Design the handle's metal part for a quarter-turn water valve; a 1.5 mm soft cover goes over its outer end. It sits on a stem shoulder, taken as height zero, over a key 9.7 mm across and 2.8 mm high, with flats 6 mm apart that lie parallel to the open handle, under an M8 nut. The pipe, 34 mm thick, has its axis 39 mm below. Covered, the handle must leave 30 mm of hand room over the pipe, and stay within 120 mm of the stem and 26 mm above zero. It also makes the stops. Seen from above and counted anticlockwise from the open handle, the body has stop faces parallel to radii at 225 degrees (open) and 135 (shut), 7.75 mm to their outer sides, from 10.2 to 12 mm out and from 9.6 to 15 mm below zero. A gland nut, 16.2 mm over corners, ends 1.5 mm below zero. Torque reaches 6 N m; 200,000 a year, in damp rooms.

One piece of 3 mm S355MC cold-forming steel strip, 18 mm wide along the handle, does everything. A progressive die pierces, trims and bends it, and zinc plating follows.

Flat, the covered handle would leave only about 20 mm over the pipe. A 40 degree crank lifts it by 15.5 mm and leaves 36. The strip reaches 106.5 mm, so 60 N near the tip gives the full 6 N m.

The stop tab is bent down at the 225 degree bearing, and swings to 135 as the valve shuts. Its width of 15.5 mm puts one edge on each face, a quarter turn apart. The load, 6000/11.5 = 520 N, comes edge-on, where the tab is stiffest. Its inner face is 11 mm out, clear of the gland nut, and it reaches 13.5 mm down. The inside bend radius is 3 mm, one strip thickness.

The hole is 0.15 mm larger than the key, across the round and across the flats.

The model, in OpenSCAD:

```openscad
// Lever.

$fn = 96;

KEY_D = 9.7;
STEM_FLATS = 6;
LEVER_Z = 39;
STRIP_T = 3;
LEVER_W = 18;
REACH = 106.5;
TIP_R = 7;
CRANK_X = 15.5;
CRANK_ANGLE = 40;
CRANK_RISE = 15.5;
CRANK_R = 7;
HEEL_X = -7;
HEEL_R = 4;
// the stop tab's bearing, width, inner face, lower edge and corners
TAB_ANGLE = 225;
TAB_W = 15.5;
TAB_AT = 11;
TAB_Z = 25.5;
TAB_R = 0.8;
TAB_BEND_R = 3;  // one strip thickness, which S355MC takes without cracking
HOLE_PLAY = 0.15;
CRANK_RUN = CRANK_RISE / tan(CRANK_ANGLE);

root = TAB_AT - TAB_BEND_R;
half = LEVER_W / 2;
eps = 0.01;

// Points along an arc, from one angle to another.
function arc(centre, r, from, to) =
    let (steps = ceil(abs(to - from) * $fn / 360))
    [for (i = [0:steps])
        let (a = from + (to - from) * i / steps)
        centre + r * [cos(a), sin(a)]];

// A place in the lever's plan, along and across the stop tab.
function tab_point(out, across) = [
    out * cos(TAB_ANGLE) - across * sin(TAB_ANGLE),
    out * sin(TAB_ANGLE) + across * cos(TAB_ANGLE)
];

// The lever's strip, drawn from the side in the XZ plane. Its underside at the stem is z = 0.
module crank() {
    miter = STRIP_T / 2 * tan(CRANK_ANGLE / 2);
    top = CRANK_RISE + STRIP_T;
    outer = CRANK_R + STRIP_T;
    setback = outer * tan(CRANK_ANGLE / 2) - miter;
    low = [CRANK_X - setback, outer];
    high = [CRANK_X + CRANK_RUN + setback, top - outer];

    rotate([90, 0, 0])
        linear_extrude(height = 2 * LEVER_W, center = true)
            polygon(concat(
                [[-LEVER_W, 0]],
                arc(low, outer, -90, CRANK_ANGLE - 90),
                arc(high, CRANK_R, 90 + CRANK_ANGLE, 90),
                [[REACH + LEVER_W, CRANK_RISE], [REACH + LEVER_W, top]],
                arc(high, outer, 90, 90 + CRANK_ANGLE),
                arc(low, CRANK_R, CRANK_ANGLE - 90, -90),
                [[-LEVER_W, STRIP_T]]
            ));
}

module plan() {
    heel_end = tab_point(root, -TAB_W / 2);
    heel_turn = atan2(half - heel_end[1], HEEL_X - heel_end[0]);

    polygon(concat(
        arc([REACH - TIP_R, TIP_R - half], TIP_R, -90, 0),
        arc([REACH - TIP_R, half - TIP_R], TIP_R, 0, 90),
        arc([HEEL_X + HEEL_R * tan(heel_turn / 2), half - HEEL_R], HEEL_R, 90, 90 + heel_turn),
        [heel_end, tab_point(root, TAB_W / 2), [TAB_W / sqrt(2) - half, -half]]
    ));
}

module lever() {
    intersection() {
        translate([0, 0, -eps])
            linear_extrude(height = STRIP_T + CRANK_RISE + 2 * eps)
                plan();
        crank();
    }
}

// stop tab
module tab() {
    bend_outer = TAB_BEND_R + STRIP_T;
    bend = [root, -TAB_BEND_R];
    bottom = TAB_Z - LEVER_Z;

    rotate([0, 0, TAB_ANGLE])
        intersection() {
            // bent strip, from the side
            rotate([90, 0, 0])
                linear_extrude(height = LEVER_W, center = true)
                    polygon(concat(
                        [[root - eps, 0]],
                        arc(bend, TAB_BEND_R, 90, 0),
                        [[TAB_AT, bottom - eps], [TAB_AT + STRIP_T, bottom - eps]],
                        arc(bend, bend_outer, 0, 90),
                        [[root - eps, STRIP_T]]
                    ));
            // width and rounded lower corners, from the front
            rotate([90, 0, 90])
                linear_extrude(height = TAB_AT + STRIP_T + eps)
                    hull() {
                        for (side = [-1, 1])
                            translate([side * (TAB_W / 2 - TAB_R), bottom + TAB_R])
                                circle(r = TAB_R);
                        translate([-TAB_W / 2, 0])
                            square([TAB_W, STRIP_T + eps]);
                    }
        }
}

module stem_hole() {
    translate([0, 0, -eps])
        linear_extrude(height = STRIP_T + 2 * eps)
            intersection() {
                circle(d = KEY_D + HOLE_PLAY);
                square([LEVER_W, STEM_FLATS + HOLE_PLAY], center = true);
            }
}

difference() {
    union() {
        lever();
        tab();
    }
    stem_hole();
}
```
